Each upper terminal of a 16 A switch needs a conductor from its fixed silver tip to its wire screw. There are six in a switch, so 360,000 a year. From the shaft's axis, X outward and Y up:

- The tip's back rests at (10, 18.3), facing up; its shank is 2.5 mm across. The moving contact presses it with 1.6 N.
- The terminal's seat is centred at (23.2, 13.1), its M4 screw leaning up 40° from horizontal. The screw is 8 mm long; up to 5.35 mm of washer, clamp, wires and link lies under its head.
- The piece lies between insulating floors 11 mm apart. Between X 6 and 16.5 the floors may be recessed up to 1.5 mm for it.
- It must pass the wires' pull and the screwdriver's torque into the floors.
- The next terminal lies beyond a 5 mm floor, so keep outer corners well back.

A single strip can be tip carrier, conductor and nut. I use 2 mm brass, 10.7 mm wide, which is ample for 16 A, cut and bent in a progressive die and nickel plated.

It runs level under the tip, then bends down 50° to lie square to the leaning screw. Ears 10.5 mm long widen the level part to 13.7 mm and enter both floors by 1.35 mm. They carry the pull and the torque, so the silver tip isn't disturbed when a wire is tightened.

Strip of 2 mm alone would hold the screw by fewer than three turns. A collar drawn 1.8 mm further gives 3.8 mm of M4 thread. With the most under its head, the screw still enters 8 − 5.35 = 2.65 mm, nearly four turns.

The outer corners are rounded to 2.5 mm, which lengthens the air path round the floor to the next terminal. The tip is riveted through a 2.6 mm hole.

CAD program (CadQuery, mm):

```python
"""Upper contact."""

import math

import cadquery as cq

POCKET = 11
PLAY = 0.15  # a side, between mouldings
KEY = 1.5
CORNER_R = 0.8
CONTACT, CONTACT_BEND_R, COLLAR = 2, 1.6, 1.8  # strip and collar give the terminal screw 3.8 mm of thread
CONTACT_W, CONTACT_Y, CONTACT_IN, CONTACT_END, CONTACT_END_R = POCKET - 2 * PLAY, 18.3, 6, 4.5, 2.5
EAR_L = 10.5  # the ears of a fixed contact take the wire's pull
RIVET_X = 10
RIVET_HOLE = 2.6
UPPER_AT, UPPER_LEAN = (23.2, 13.1, 0), 40
THREAD = 4

lean = math.radians(UPPER_LEAN - 90)
seat = cq.Plane(origin=UPPER_AT, xDir=(math.cos(lean), math.sin(lean), 0), normal=(0, 0, 1))
screw = cq.Workplane(cq.Plane(origin=UPPER_AT, xDir=seat.xDir, normal=seat.yDir))

# From the contact's inner end, level to its bend, and out under the screw.
level = CONTACT_Y - CONTACT / 2
end = seat.toWorldCoords((CONTACT_END, -CONTACT / 2))
bend_x = end.x + (level - end.y) / math.tan(lean)
miter = CONTACT / 2 * math.tan(-lean / 2)
outer = (bend_x + miter, CONTACT_Y)
inner = (bend_x - miter, CONTACT_Y - CONTACT)
end_top = seat.toWorldCoords((CONTACT_END, 0))
end_under = seat.toWorldCoords((CONTACT_END, -CONTACT))

contact = (
    cq.Workplane("XY")
    .polyline([
        (CONTACT_IN, CONTACT_Y),
        outer,
        (end_top.x, end_top.y),
        (end_under.x, end_under.y),
        inner,
        (CONTACT_IN, CONTACT_Y - CONTACT),
    ])
    .close()
    .extrude(CONTACT_W / 2, both=True)
)
contact = contact.edges(cq.selectors.NearestToPointSelector((*outer, 0))).fillet(CONTACT_BEND_R + CONTACT)
contact = contact.edges(cq.selectors.NearestToPointSelector((*inner, 0))).fillet(CONTACT_BEND_R)

# ears
ears = cq.Workplane("XY", origin=(CONTACT_IN, level, 0)).box(
    EAR_L, CONTACT, CONTACT_W + 2 * KEY, centered=(False, True, True)
)
contact = contact.union(ears).edges("<X and |Y").fillet(CORNER_R)
contact = (
    contact.faces(cq.selectors.NearestToPointSelector(end.toTuple()))
    .edges(cq.selectors.ParallelDirSelector(seat.yDir))
    .fillet(CONTACT_END_R)  # lengthens the air path round the floor to the next terminal
)

# drawn collar, tapped M4
contact = contact.union(screw.circle((THREAD + CONTACT) / 2).extrude(-(CONTACT + COLLAR)))
contact = contact.cut(screw.circle(THREAD / 2).extrude(-(CONTACT + COLLAR)))

contact = contact.copyWorkplane(cq.Workplane("ZX", origin=(RIVET_X, CONTACT_Y, 0))).hole(RIVET_HOLE)

result = contact
```
